A screw-driven rod in a prosthetic ankle actuator must slide without spinning. A plastic shoe on the rod has two opposite keys, and this liner guides them. z is along the axis.

- The liner stands on a floor at z = 140, in a cup of 33 mm bore, and ends under a steel disc at z = 181.5.
- Four screw heads, 5.5 mm across and 3 mm high, hang from that disc, evenly spaced on a 28 mm circle, at 45° to the keys.
- The shoe is 20.6 mm in diameter. Its keys are 5.6 mm wide; one reaches 12.7 mm from the axis, the other 15.7 mm, with a magnet at its end.
- At mid-stroke the keys lie at z = 158.5 to 163. They travel 18 mm each way at up to 48 mm/s.
- The screw's torque is at most 0.53 N m in motion, and 0.73 N m at rest when a brake holds. The liner itself may not turn.
- It runs dry, indoors. Make ten a year.

An internal keyway closed on one side would need broaching in a turned sleeve. Printed in PA12 it comes out with the part, and the liner is light and slides dry.

The sleeve is 32.6 mm outside with a 21 mm bore, and 41.1 mm long, which leaves 0.4 mm of end play in the 41.5 mm between floor and disc. A PA12 print can come out 0.3 mm too long, and a sleeve that filled the space would then keep the cup from closing to its place. Wherever the sleeve lies in its play, the keys stay at least 0.1 mm inside it at both ends of their travel. The keyway is 6 mm wide, 0.2 mm clear on each side. The short key's groove ends 13 mm from the axis. On the other side the slot goes right through the wall, because the magnet reaches 15.7 mm and the wall ends at 16.3.

At 0.53 N m each key presses with about 21 N, some 2 MPa; wear is to be tested. Four slots, 4 mm deep, in the top end fit round the screw heads and stop the liner from turning.

The part in build123d (millimetres):

```python
"""Liner."""

from build123d import *

FIT = 0.2  # play between printed pieces
GUIDE_BORE = 21
PLUG_FLOOR = 140
KEY_W = 5.6
KEY_REACH = 12.7
LINER_D = 32.6
RETAINER_Z = 181.5
END_PLAY = 0.4  # under the disc; a print can come out 0.3 too long
MOTOR_PCD = 28


def level(z):
    return Plane.XY.offset(z)


with BuildPart() as liner:
    with BuildSketch(level(PLUG_FLOOR)):
        Circle(LINER_D / 2)
        Circle(GUIDE_BORE / 2, mode=Mode.SUBTRACT)
        with Locations((5, 0)):
            Rectangle(2 * (KEY_REACH + 0.3) + 10, KEY_W + 2 * FIT, mode=Mode.SUBTRACT)
    extrude(amount=RETAINER_Z - END_PLAY - PLUG_FLOOR)
    with BuildSketch(level(RETAINER_Z - END_PLAY)):  # the motor screws' heads keep it from turning
        with PolarLocations(MOTOR_PCD / 2, 4, 45):
            Rectangle(10, 5.5 + 2 * FIT)
    extrude(amount=-4, mode=Mode.SUBTRACT)

result = liner.part
```
